- Shields a radio antenna on top of a vehicle from rain, branches and knocks, without weakening its 2.4 GHz signal.
- Datum: upper face of a round steel plate, 140 mm in diameter and 4 mm thick, with the antenna at its centre.
- The antenna is 22 mm in diameter and 72 mm high.
- Three 4.2 × 13 mm tapping screws come up through the plate, on a circle of 108 mm, at 45°, 135° and 270°.
- Up to 200 mm of height is free above the plate.
- Branches should slide off, and water must not stand on the joint.
- 50 a year; no money for a mould.

Metal would block the signal, so this has to be plastic. With no mould allowed, I have it sintered from PA12 powder: tough, transparent to radio, and free in shape.

The shape is a bell, 164 mm across at the rim and 97 mm high, 95 of them above the plate, with no step for a branch to catch on. Its wall is about 3 mm in the upper part. Inside, the top is 20 mm above the antenna.

The screws need depth, so the foot is left solid outside a radius of 42 mm. The three 3.2 mm holes go 14 mm into it, and several millimetres of nylon remain above them. No inserts are needed.

The rim reaches past the plate and turns 2 mm down round its edge, with 0.5 mm of play. Most rain drips off there, and the rim keeps it from standing on the joint. But the rim's underside is flat, and a gap of 0.5 mm draws water in, so the foot must be bedded on a thin bead of neutral silicone, laid on the plate inside the circle of screws. The bell is open below, so loose powder falls out after printing. Paint protects the nylon from sunlight.

The model, in CadQuery:

```python
"""Antenna cover."""

import math
import cadquery as cq

ANTENNA_PLATE_D = 140
RADOME, RADOME_WALL, RADOME_PCD = ((82, 6), (56, 21), (35, 46), (24, 76), (15, 90), (0, 95)), 3, 108


def polar(radius, angle, centre=(0, 0)):
    return centre[0] + radius * math.cos(math.radians(angle)), centre[1] + radius * math.sin(math.radians(angle))


RADOME_SCREWS = [polar(RADOME_PCD / 2, angle) for angle in (45, 135, 270)]

rim, inside = RADOME[0][0], [(42, 23), (31.5, 45), (21, 75), (13, 87.5), (0, 95 - RADOME_WALL)]
cover = (
    cq.Workplane("XZ")
    .spline(RADOME, tangents=((-1, 0.45), (-1, 0)))
    .lineTo(*inside[-1])
    .spline(inside, tangents=((-1, 1.3), (-1, 0)))
    .moveTo(*inside[0])
    .lineTo(inside[0][0], 0)
    .lineTo(ANTENNA_PLATE_D / 2 + 0.5, 0)
    .lineTo(ANTENNA_PLATE_D / 2 + 0.5, -2)
    .lineTo(rim - 2, -2)
    .lineTo(rim, 0)
    .lineTo(*RADOME[0])
    .wire()
    .revolve(360, (0, 0), (0, 1))
)
screws = cq.Workplane("XY").pushPoints(RADOME_SCREWS).circle(1.6).extrude(14)

result = cover.cut(screws)
```
